- Carries one driven wheel of an 87 kg floor robot under its chassis.
- Datum: the chassis's underside, straight above the wheel's centre. The floor is 172 mm below.
- Shaft: fixed, 16 mm diameter, axis 89.5 below the datum, with one flat facing down, 6.5 from the axis. It is free from 22.5 to 57 inboard of the wheel's middle. The motor's lead leaves its inner end.
- Chassis: 3 mm plate with two 9 mm holes, 48 apart along the direction of travel, centred 40 inboard of the datum.
- A separate bar presses on the flat from below with two M8 screws, also 48 apart, tightened to 8 N m.
- Loads: 320 N upward at the wheel; 16 N m of motor torque, which is 194 N fore and aft at the floor.
- The wheel must come out downward.
- Splashes of dirty water. 2,000 a year.

The wheel comes out downward, so the shaft needs a slot open at the bottom, not a bore. I mill it 16 mm wide with a round end on the shaft's axis. The block is 95 mm high and ends 1 mm above the shaft's flat, so the bar bears on the flat and never on the block.

It starts as 30 x 72 mm flat bar in 6061-T6. The 30 mm gives the shaft a long seat and fits the free length, with 2.5 mm to the wheel. The 194 N at the floor makes 194 x 0.172 = 33 N m at the chassis, or about 700 N on a bolt at 48 spacing. The bottom screws must do more. The flat is 9.3 mm wide, so to hold 16 N m on it, friction aside, takes 16 / 0.00466 = 3.4 kN, or 1.7 kN a screw. Tightened to 8 N m, each gives 8 / (0.2 x 0.008) = 5 kN. M8 threads 20 mm deep, top and bottom, take that easily.

The wheel's offset of 40 mm gives 12.8 N m sideways. Two pillars of 22 x 30 mm see 2 MPa from it, so a window of 28 x 54 mm between them costs little strength and saves 0.12 kg.

The part in FreeCAD (millimetres):

```python
"""Wheel bracket."""

import FreeCAD as App
import Part
from FreeCAD import Vector

UNDER = 172
WHEEL_D = 165
AXLE_Z = WHEEL_D / 2
SHAFT_D = 16
SHAFT_FLAT = 6.5
BRACKET_T = 30
BRACKET_W = 72
BRACKET_BOLTS = 48
BRACKET_WINDOW = (28, 54, 40, 7)
BRACKET_THREAD = (20, 24)  # M8: depth of thread and of hole
BRACKET_H = UNDER - (AXLE_Z - SHAFT_FLAT + 1)  # the clamp bar stands 1 off, so that it bears on the flat

SIDES = (1, -1)


def drill(shape, places, d, depth=8):
    return shape.cut([Part.makeCylinder(d / 2, depth, point, inward) for point, inward in places])


def make_wheel_bracket():
    """Hangs under the chassis; the motor's shaft lies in its slot.

    The origin is the middle of the block's top, 40 inboard of the brief's datum; x runs along the shaft.
    """
    block = Part.makeBox(BRACKET_T, BRACKET_W, BRACKET_H, Vector(-BRACKET_T / 2, -BRACKET_W / 2, -BRACKET_H))

    # shaft slot, open at the bottom
    x, r, axle = -BRACKET_T, SHAFT_D / 2, AXLE_Z - UNDER
    left, right = Vector(x, -r, axle), Vector(x, r, axle)
    low_left, low_right = Vector(x, -r, axle - SHAFT_D), Vector(x, r, axle - SHAFT_D)
    outline = Part.Wire([
        Part.Arc(left, Vector(x, 0, axle + r), right).toShape(),
        Part.LineSegment(right, low_right).toShape(),
        Part.LineSegment(low_right, low_left).toShape(),
        Part.LineSegment(low_left, left).toShape(),
    ])
    slot = Part.Face(outline).extrude(Vector(2 * BRACKET_T, 0, 0))

    wide, long, middle, corner = BRACKET_WINDOW
    window = Part.makeBox(2 * BRACKET_T, wide, long, Vector(-BRACKET_T, -wide / 2, -middle - long / 2))
    window = window.makeFillet(corner, [e for e in window.Edges if e.BoundBox.XLength > BRACKET_T])
    block = block.cut([slot, window])

    # bolt holes run into the block from its top and its bottom
    bolts = [
        (Vector(0, s * BRACKET_BOLTS / 2, z), Vector(0, 0, inward))
        for s in SIDES
        for z, inward in ((0, -1), (-BRACKET_H, 1))
    ]
    block = drill(block, bolts, 8, BRACKET_THREAD[0])
    block = drill(block, bolts, 6.8, BRACKET_THREAD[1])
    return block.removeSplitter()


result = make_wheel_bracket()
Part.show(result)
```
